- Part of a slip clutch in a robot's arm, which lets the joint give way when someone pulls the hand. This piece spreads a spring's force over a friction lining and turns with the hub.
- Lining: a fibre washer, 40 outside, 28 inside, friction 0.25 on steel.
- Spring: a disc spring, 40 across, 760 N, pressing with its outer edge.
- Hub: a round neck of 19.9 mm with two flats 16.9 mm apart. The part must slide along it freely as the lining wears.
- Room: a circle of 57 mm; the stack can spare 3 mm of height.
- The friction must stay the same for years without oil, so no rust.
- 240 a year, four to a robot.

The piece is a flat disc with a shaped hole, so it is laser cut from 1.5 mm stainless 304 and deburred. Stainless needs no coating, which would wear off and change the friction.

At 42 mm across it overlaps lining and spring by 1 mm all round. The spring presses near the lining's outer edge, almost straight over it, so a thin plate does not dish much.

The hole follows the hub's neck: 20.2 mm round, with flats 17.1 mm apart. That leaves 0.2 mm across the flats, enough to slide.

The plate passes on one lining's share of the torque: 0.25 x 760 x 17 mm = 3.2 N m. Each flat takes it on one half, with the force about 3.5 mm from the middle: 3,200 / 7 = 460 N. On 5 x 1.5 mm that is 61 MPa on average and about twice that at the end, still inside what 304 bears.

The part in CadQuery (millimetres):

```python
"""Pressure plate."""

import cadquery as cq

CLUTCH_PLATE = (42, 1.5)
CLUTCH_NECK_D = 20
CLUTCH_FLATS = 17
CLUTCH_PLAY = 0.1

neck = (
    cq.Workplane("XY")
    .circle(CLUTCH_NECK_D / 2 + CLUTCH_PLAY)
    .extrude(CLUTCH_PLATE[1])
    .intersect(
        cq.Workplane("XY")
        .rect(CLUTCH_FLATS + CLUTCH_PLAY, 2 * CLUTCH_NECK_D)
        .extrude(CLUTCH_PLATE[1])
    )
)
piece = cq.Workplane("XY").circle(CLUTCH_PLATE[0] / 2).extrude(CLUTCH_PLATE[1]).cut(neck)

result = piece
```
